Sixty pins a year are wanted for the joint on which a reel gripper tilts through 90 degrees under a post.

All distances are from the joint's middle plane and apply on both sides. The post's fork plates lie from 52 to 62 mm and have reamed 20 mm holes. The gripper's two plates lie from 40 to 50 mm and carry flanged bronze bushes, 20 mm inside, that reach to 51.5. Outside the fork there is free space.

The tilt cylinder's full push and the reel's weight together load the pin with up to 6 kN, half on each side. The tilt takes about 3 s, many times a shift, indoors and without regular greasing. A fitter must be able to take the pin out on site with hand tools.

Each side passes 3 kN from bush to fork plate, whose middles are 11.25 mm apart. That bends the pin with 34 N m, or 43 MPa at 20 mm. The bushes see 3,000/(20 x 11.5) = 13 MPa.

Strength would allow a lesser steel, but the bushes run on this surface, so I use 42CrMo4, turned between collet and centre. The pin measures 19.96 mm and passes through all four plates.

A circlip at each end holds it, and pliers are enough to remove it. The grooves are 1.3 mm wide and 19 mm across, and start 0.5 mm outside the fork. There they lie beyond the loaded length and weaken nothing. Another 3 mm of pin stands outside each groove to support the clip, which makes 133.6 mm in all, with chamfered ends.

The part in OpenSCAD (millimetres):

```openscad
// Tilt pin.

$fn = 96;

PIN_PLAY = 0.04;
FORK_T = 10;
FORK_Y = 52;
TILT_PIN_D = 20;

CIRCLIP_GROOVE = 19;
CIRCLIP_SLOT = 1.3;
CIRCLIP_PLAY = 0.5;
CHAMFER = 1;
grip = 2 * (FORK_Y + FORK_T);

near = grip / 2 + CIRCLIP_PLAY;
far = near + CIRCLIP_SLOT;
body = TILT_PIN_D - PIN_PLAY;
groove = CIRCLIP_GROOVE;
tip = far + 3;

// Half the section of the upper end about z, as [radius, z]
end = [
    [body / 2, near],
    [groove / 2, near],
    [groove / 2, far],
    [body / 2, far],
    [body / 2, tip - CHAMFER],
    [body / 2 - CHAMFER, tip],
    [0, tip]
];

rotate_extrude()
    polygon(concat(
        [for (i = [len(end) - 1 : -1 : 0]) [end[i][0], -end[i][1]]],
        end
    ));
```
